A shear's back fence must swing down out of the way when the blade arm comes down, and spring back to exactly the same place. Two of these arms carry it, one at each side of a fixed plate. Datum: the hinge axis; y rear, z up, mm.
- Hinge: a shoulder screw, 10 across and 16 long, in the plate's edge.
- Fence: its flat underside at z −40, held by an M8 screw from above at y −94.
- Swing: 0 to at least 29 degrees down, stopped both ways.
- Fixed pin on the plate: 8 across, at (0,−28), standing 18 out.
- Spring: pulls from (0,−122) to an 8 mm pressed-in pin at (60,−38), with up to 120 N.
- Up to 150 N presses the fence down.
- Both arms must agree, or the fence lies askew.
- 600 a year.

The profile is flat and the loads are small, so I cut it by laser from 15 mm S235 plate. On the 16 mm shoulder that leaves 1 mm of side play, and 15 mm gives the M8 thread and the pin solid metal all round.

One hole does the work of two stops. It is 23 across and surrounds the fixed 8 mm pin, 28 from the hinge. The link can turn by 2 x asin(7.5 / 28) = 31 degrees before the pin meets the other side, which covers the 29.

Ahead of the hinge the plate forms a flat seat for the fence at z −40, with the M8 thread through it. Behind, a tail carries the spring's pin at (60,−38), so the spring's pull lifts the fence against its upper stop.

The holes that matter are drilled and reamed in a jig that holds the link by the fence's seat. Both links therefore set the fence alike. The hinge bore is 10.05.

The model, in build123d:

```python
"""Fence link. Origin: on the hinge's axis, in the link's middle."""

from math import asin, cos, degrees, radians, sin
from build123d import *

PIN_D = 8
GAUGE_SET = 170
RACK_FRONT = -720
RACK_L = 1000
RACK_REAR = RACK_FRONT + RACK_L
BACK_FENCE_W = 40
BACK_FENCE_Z = 714
BACK_FENCE_SLOT_Y = 24
CARRIER_T = 16
HINGE_Y = RACK_REAR + CARRIER_T / 2
HINGE_Z = BACK_FENCE_Z + BACK_FENCE_W
LINK_T, LINK_EYE_R, LINK_BORE, LINK_STOP_Z, LINK_STOP_D = 15, 11, 10.05, -28, 23  # a pin in the wide hole ends the swing both ways
LINK_SWING = 2 * degrees(asin((PIN_D - LINK_STOP_D) / 2 / LINK_STOP_Z))
LINK_SEAT, LINK_LOW, LINK_SCREW_Y = BACK_FENCE_Z - HINGE_Z, -58, GAUGE_SET + BACK_FENCE_SLOT_Y - HINGE_Y
LINK_ANCHOR = (60, -38)
REAR = (0, 1, 0)
RIGHT = (1, 0, 0)
BELOW = (Align.CENTER, Align.CENTER, Align.MAX)


def facing(way, x, y, z):
    """A place whose z axis points that way."""
    return Plane(origin=(x, y, z), x_dir=REAR if way[0] else RIGHT, z_dir=way).location


def drill(places, d, depth):
    with Locations(*places):
        Cylinder(d / 2, depth, align=BELOW, mode=Mode.SUBTRACT)


def round_corners(sketch, corners):
    """Fillets the sketch at each corner (x, y, radius)."""
    for x, y, radius in corners:
        fillet(sketch.vertices().sort_by_distance((x, y, 0))[0], radius)


def outline(plane, *corners):
    """A polygon on the plane; a corner (x, y, radius) is rounded."""
    points = [corner[:2] for corner in corners]
    if sum(a[0] * b[1] - a[1] * b[0] for a, b in zip(points, points[1:] + points[:1])) < 0:
        points.reverse()
    with BuildSketch(plane) as sketch:
        Polygon(*points, align=None)
        round_corners(sketch, [corner for corner in corners if len(corner) == 3])
    return sketch.sketch


def turned(u, v, angle):
    return u * cos(radians(angle)) - v * sin(radians(angle)), u * sin(radians(angle)) + v * cos(radians(angle))


def link_outline():
    """y and z from the hinge: a seat for the fence in front, and a tail for the spring behind."""
    nose, (tail_y, tail_z), r = LINK_SCREW_Y - 18, LINK_ANCHOR, LINK_EYE_R
    return outline(Plane.YZ, (nose, LINK_LOW, 4), (20, LINK_LOW, 20), (tail_y + r, tail_z - 10, 6), (tail_y + r, tail_z + 8, 6), (r / 2, r, 10), (-r, r, 10),
                   (-3 * r, LINK_SEAT, 16), (nose, LINK_SEAT))


def link_holes():
    """y, z and diameter of the holes for hinge, stop pin and spring anchor."""
    stop_y, stop_z = turned(0, LINK_STOP_Z, -LINK_SWING)
    return (0, 0, LINK_BORE), (stop_y / 2, (stop_z + LINK_STOP_Z) / 2, LINK_STOP_D), (*LINK_ANCHOR, PIN_D)


with BuildPart() as link:
    extrude(link_outline(), amount=LINK_T / 2, both=True)
    for y, z, d in link_holes():
        drill([facing(RIGHT, LINK_T / 2, y, z)], d, LINK_T)
    drill([Pos(0, LINK_SCREW_Y, LINK_SEAT)], 8, LINK_SEAT - LINK_LOW)

result = link.part
```
